Design the window through which a lamp inside a toy robot lights up its chest. It should glow evenly and hide the electronics behind.

Measured from the centreline and the lower edge of the frame's opening, seen from the front, on a chest that leans back 27 degrees:

- Opening in the frame: 22.9 mm wide, 20.4 high, corner radius 1.95, widening slightly outward.
- A pocket behind each side bar: 1.05 wide, 1.05 deep, from height 2.85 to 17.85. The frame is fitted after the window.
- Ledge behind: it lies 2.5 mm behind the frame's face and leaves a hole 20.4 wide and 17.9 high.
- The window should sit below the frame's face, so that it isn't scratched on the floor.
- Load: a palm pushing with 100 N, spread over the window.
- Indoor use, 100,000 a year.

Milky polystyrene spreads the light and hides the board. It is cheap and moulds with a good surface.

A flange at each side, 1 mm wide and 1 mm thick, lies on the ledge under the frame's bars. The window therefore needs no fastener of its own. The body has about 0.05 mm of play at each side at the back of the opening.

The middle is 2.1 mm thick and the border 1.8. The 0.3 mm step gives the flat face a rim about 1.7 mm wide. The middle lies 0.4 mm below the frame's face, out of reach of a flat floor.

The ledge supports all four edges. Over a hole about 20.4 mm square along the slope, 100 N is 0.24 MPa, and the stress is 0.29 × 0.24 × (20.4 / 2.1)² = 7 MPa. Polystyrene carries that.

The model, in build123d:

```python
"""Chest window, in its place in the robot: x = 0 is the centreline, the front faces -y, and the lower edge of the frame's opening lies at about z = 43.5."""

from build123d import *

PLAY = 0.1
TORSO_FRONT = -31.8
CHEST_LEAN = 27
CHEST_KNEE = 39
CHEST_RISE = 3.8
FRAME_W, FRAME_LOW, FRAME_TOP, FRAME_BAR, FRAME_TOP_BAR = 27, 41.5, 65.3, 2, 1.3
WINDOW_R, WINDOW_BORDER, WINDOW_STEP = 2, 1.8, 0.3
FRAME_SEAT = 2.3
WINDOW_FLANGE = 0.9


def outline(*corners):
    """A polygon; a third number rounds that corner."""
    if sum(a[0] * b[1] - a[1] * b[0] for a, b in zip(corners, corners[1:] + corners[:1])) < 0:
        corners = corners[::-1]
    with BuildSketch() as sketch:
        with BuildLine():
            Polyline(*[c[:2] for c in corners], close=True)
        make_face()
        for u, v, *radius in corners:
            if radius:
                fillet(sketch.vertices().sort_by_distance((u, v, 0))[0], radius[0])
    return sketch.sketch


def rect(u0, v0, u1, v1, radius=None):
    return outline(*[(u, v, radius) if radius else (u, v) for u, v in ((u0, v0), (u1, v0), (u1, v1), (u0, v1))])


def level(axis, height):
    """The sketch plane across an axis: (y, z) for x, (x, z) for y, (x, y) for z."""
    return {"x": Plane.YZ.offset(height), "y": Plane.XZ.offset(-height), "z": Plane.XY.offset(height)}[axis]


def prism(sketch, axis, start, end, taper=0.0):
    """The sketch drawn out from start to end; a taper narrows it on the way."""
    plane = level(axis, start)
    with BuildPart() as body:
        extrude((plane * sketch).face(), abs(end - start), dir=plane.z_dir, taper=taper)
    return body.part if (end > start) == (axis != "y") else body.part.mirror(plane)


def block(x0, x1, y0, y1, z0, z1):
    return Solid.make_box(abs(x1 - x0), abs(y1 - y0), abs(z1 - z0), Plane((min(x0, x1), min(y0, y1), min(z0, z1))))


CHEST = Plane((0, TORSO_FRONT, CHEST_KNEE), (1, 0, 0), Vector(0, -1, 0).rotate(Axis.X, -CHEST_LEAN))


def chest_slab(back, front):
    """All that lies between two planes parallel to the chest's face."""
    return CHEST.offset(CHEST_RISE) * block(-30, 30, -20, 45, back, front)


def window_outline(grow=0.0):
    half = FRAME_W / 2 - FRAME_BAR + grow
    return rect(-half, FRAME_LOW + FRAME_BAR - grow, half, FRAME_TOP - FRAME_TOP_BAR + grow, max(WINDOW_R + grow, 1))


def in_chest(sketch, back, front):
    """An outline, as seen from the front, between two planes parallel to the chest's face."""
    return prism(sketch, "y", -40, -12) & chest_slab(back, front)


def window_flanges(play=0.0):  # under the frame's side bars
    half = FRAME_W / 2 - FRAME_BAR + WINDOW_FLANGE + play
    return in_chest(rect(-half, FRAME_LOW + 5 - play, half, FRAME_TOP - 4 + play), -FRAME_SEAT, -FRAME_SEAT + 1 + play / 2)


with BuildPart() as window:
    add([in_chest(window_outline(-PLAY), -FRAME_SEAT, -0.2 - WINDOW_STEP), in_chest(window_outline(-WINDOW_BORDER), -FRAME_SEAT, -0.2), window_flanges()])

result = window.part
```
